A servo inside a robot's neck nods its tablet head, and this part links the two on the driven side. The datum is the tilt axis. The servo's horn, 20.5 mm across, ends 3 mm inside the neck's outer wall, behind a 21.5 mm hole. It has a central spigot of 7.9 mm, 2 mm high, and eight M2 threads on a 16 mm circle. The head's flat back stands 47.5 mm ahead of the axis. Two M3 screws come through it, 4 and 36 mm above the axis and 3.5 mm outside the neck's wall. The head swings 30° either way to its stops, with the arm moving close beside the wall. The servo gives at most 2 N m, and half of a 50 N knock on the head, 123 mm above the axis, may pass through, with all of its torque until the head meets its stops, as the arm on the other side turns on a bearing. Visitors see the part. Build rate: 150 a year.

Torque has to go from a small horn inside the neck to the head outside, with no play, so I mill the arm from one piece of 6061-T6 and paint it black.

The arm is a 6 mm plate that runs 0.5 mm outside the neck's wall. A 20.5 mm boss, 3.5 mm long, reaches through the wall's hole to the horn with 0.5 mm of room all round. An 8 mm pilot bore centres it on the spigot.

Eight M2 screws clamp it. At the servo's 2 N m and an 8 mm radius, each has to hold 31 N by friction. The knock can ask for more: if the servo's gears don't give way, 50 N at 123 mm makes 6.2 N m, or 96 N on each. With a friction coefficient of 0.15 that takes a clamping force of 640 N per screw; an M2 of class 8.8, tightened to three quarters of its proof load, gives 900 N. Their heads are sunk 1.5 mm.

The front edge is 48 mm high and lies flat on the head's back. Its two M3 threads are 9 mm deep, and the 6 mm thickness leaves 1.5 mm of metal on each side of them. From there the outline tapers to a 13 mm radius round the axis.

CAD program (FreeCAD, mm):

```python
"""Drive arm. Its boss reaches through the neck's wall to the servo's horn."""

import math
import FreeCAD as App
import Part
from FreeCAD import Vector

RIGHT = Vector(1, 0, 0)
UP = Vector(0, 0, 1)
DOWN = Vector(0, 0, -1)


def ring(d, angles, at=(0, 0)):
    """Points on a pitch circle."""
    return [(at[0] + d / 2 * math.cos(math.radians(a)), at[1] + d / 2 * math.sin(math.radians(a))) for a in angles]


def level(points, z):
    return [Vector(x, y, z) for x, y in points]


CLEAR = {2: 2.4, 2.5: 2.9, 3: 3.4, 4: 4.5, 5: 5.5, 6: 6.6, 2.2: 2.6, 2.9: 3.4, 3.5: 4}  # clearance holes
PITCH = {2: 0.4, 2.5: 0.45, 3: 0.5, 4: 0.7, 5: 0.8, 6: 1, 10: 1.5}
NECK_X = 22
TILT_Y = 211
TILT_Z = 972
ARM_GAP, ARM_T, ARM_R, ARM_Z0, ARM_Z1 = 0.5, 6, 13, 968, 1016
ARM_X, ARM_SCREWS = NECK_X + ARM_GAP, (976, 1008)
SERVO_H = 34
HORN_D = 20.5
HORN_T = 2
HORN_HOLES = ring(16, range(0, 360, 45))
HEAD_Y1 = 163.5


def cylinders(spots, way, d, length):
    return [Part.makeCylinder(d / 2, length, p, way) for p in spots]


def bosses(shape, spots, way, d, length):
    return shape.fuse(cylinders(spots, way, d, length)).removeSplitter()


def holes(shape, spots, way, d, depth):
    return shape.cut(cylinders(spots, way, d, depth))


def tapped(shape, spots, way, d, depth):
    """Blind threads, drilled three pitches deeper."""
    shape = holes(shape, spots, way, d, depth)
    return holes(shape, spots, way, d - PITCH[d], depth + 3 * PITCH[d])


HORN_PILOT = (8, 2)
ARM_BOSS, ARM_REACH, ARM_THREAD, ARM_SINK = ARM_X - SERVO_H / 2 - HORN_T, TILT_Y - HEAD_Y1, 9, (4.2, 1.5)
ARM_THREADS = [Vector(-ARM_REACH, z - TILT_Z, ARM_T / 2) for z in ARM_SCREWS]


def arm(hub_r):
    """An arm of the yoke about the tilt axis: x to the rear, y up."""
    low, top = ARM_Z0 - TILT_Z, ARM_Z1 - TILT_Z
    start, middle, end = level(ring(2 * hub_r, (-100, -25, 50)), 0)
    hub = Part.Arc(start, middle, end).toShape()
    corners = level([(8 - ARM_REACH, top), (-ARM_REACH, top), (-ARM_REACH, low)], 0)
    sides = Part.makePolygon([end] + corners + [start])
    plate = Part.Face(Part.Wire([hub] + sides.Edges)).extrude(UP * ARM_T)
    upright = [e for e in plate.Edges if e.BoundBox.ZLength > ARM_T / 2 and e.CenterOfMass.x < -hub_r]
    return plate.makeFillet(2, upright)


p = arm(ARM_R)
p = bosses(p, [Vector(0, 0, 0)], DOWN, HORN_D, ARM_BOSS)
p = holes(p, [Vector(0, 0, -ARM_BOSS)], UP, HORN_PILOT[0], HORN_PILOT[1] + 1)
p = holes(p, level(HORN_HOLES, ARM_T), DOWN, CLEAR[2], ARM_T + ARM_BOSS)
p = holes(p, level(HORN_HOLES, ARM_T), DOWN, *ARM_SINK)
p = tapped(p, ARM_THREADS, RIGHT, 3, ARM_THREAD)

result = p
Part.show(result)
```
